- The hollow motor shaft of a robot's large joint. It drives a reducer's input at up to 3,000 rpm.
- Datum: the face of that input, 51 mm across, with a 21 mm pilot bore and four M2.5 threads on a 45.5 mm circle. Distances run to the rear.
- Motor rotor: bore 40 mm with a 0.5 mm chamfer at each end, from 6 to 36 mm.
- Ball bearing 20 × 32 × 7: from 42 to 49 mm.
- Behind it, a brake hub and an encoder ring with 20.05 mm bores, up to 63.5 mm.
- A 15 mm tube runs through the middle and turns at a hundredth of the speed. It must not be touched.
- Torque: 2.8 N m at peak from the motor, 2.5 N m from the brake.
- No pressing force may pass through the reducer.
- 400 a year.

The neighbours' bores set most diameters here, and strength is no issue. At the thinnest place, a groove 19.6 mm outside and 17 mm inside, the brake's 2.5 N m gives about 4 MPa. The 17 mm bore clears the slow tube by 1 mm all round.

I turn it from C45 in steps that fall toward the rear. A 2 mm pilot centres it in the reducer, and a 3 mm flange takes the four screws. A further 3 mm step holds the motor rotor clear of their heads. It is 40.8 mm across, as the heads leave no room for more, so its edge stops the rotor in the chamfer, 0.1 mm further forward and still 0.4 mm from the heads. The rotor's seat is 39.97 mm, which leaves a thin film for adhesive.

The bearing's seat is ground to 20.01 mm for a light press, against a shoulder of 22.8 mm. No grinding wheel can reach into a sharp corner, and a radius of more than 0.3 mm left there would keep the bearing off the shoulder. So the seat ends in a relief groove, 1 mm wide and 0.2 mm deep, which leaves 6 of its 7 mm under the bearing. The bearing goes on the bare shaft first, with the anvil under the flange, so the reducer feels nothing. The rotor's 40 mm bore then passes over the 32 mm bearing.

The part in FreeCAD (millimetres):

```python
"""Rotor shaft 25. The brief's datum, the face of the reducer's input, lies at z = -22; the rear is toward -z."""

import math
import FreeCAD as App
import Part
from FreeCAD import Vector

CLEAR = {2: 2.2, 2.5: 2.7, 3: 3.4, 4: 4.5, 5: 5.5, 6: 6.6, 8: 9}
LEAD_IN = 0.5
BEARING_PRESS = 0.01

# z is a drive's axis, 0 at the seat of the reducer's flange, with the output toward +z.
depth = 22  # of the body below the seat
hub = (51, 21, 17)  # the input's diameter, its pilot and its bore
circle, count, screw = 45.5, 4, 2.5  # the hub's screws, evenly on a circle
rotor = 40  # the rotor's bore
stack = 30
winding = 5
bearing = (20, 32, 7)  # the rotor's rear bearing: bore, outside, width
brake = (68, 11)  # diameter, length

hub_t = 3
stack_z = -depth - hub_t - screw - 0.5
bearing_z = stack_z - stack - winding - 1
case_z = bearing_z - bearing[2] - 1
brake_z = case_z - brake[1]


def polar(radius, angle, z=0.0):
    return Vector(radius * math.cos(math.radians(angle)), radius * math.sin(math.radians(angle)), z)


def turned(corners):
    """A solid of revolution: corners are (radius, z) about Z."""
    points = [Vector(r, 0, z) for r, z in corners]
    face = Part.Face(Part.makePolygon(points + points[:1]))
    return face.revolve(Vector(0, 0, 0), Vector(0, 0, 1), 360)


SPIGOT = 2
RING_T = 2
AIR_GAP = 0.5
RELIEF = (1, 0.2)  # the groove where the ground bearing seat meets its shoulder: width and depth


def rotor_shaft_outline():
    """Outside and bore of the hollow shaft, as (radius, z) from its front end back."""
    pilot, flange, seat, stub = (hub[1] - 0.03) / 2, hub[0] / 2, (rotor - 0.03) / 2, (bearing[0] + BEARING_PRESS) / 2
    front, back, stack_end, (wide, deep) = -depth + SPIGOT, brake_z - AIR_GAP - RING_T, stack_z - stack, RELIEF
    outside = [
        (pilot - 0.3, front), (pilot, front - 0.3), (pilot, -depth),
        (flange, -depth), (flange, -depth - hub_t),
        (rotor / 2 + 0.4, -depth - hub_t), (rotor / 2 + 0.4, stack_z),
        (seat, stack_z), (seat, stack_end + LEAD_IN), (seat - LEAD_IN, stack_end),
        (stub + 1.4, stack_end), (stub + 1.4, bearing_z),
        (stub - deep, bearing_z), (stub - deep, bearing_z - wide),
        (stub, bearing_z - wide), (stub, back + 0.4), (stub - 0.4, back),
    ]
    return outside, [(hub[2] / 2, front), (hub[2] / 2, back)]


outside, inside = rotor_shaft_outline()
shaft = turned(outside + inside[::-1])
holes = [Part.makeCylinder(CLEAR[screw] / 2, hub_t, polar(circle / 2, 360 * k / count, -depth - hub_t))
         for k in range(count)]

result = shaft.cut(holes)
Part.show(result)
```
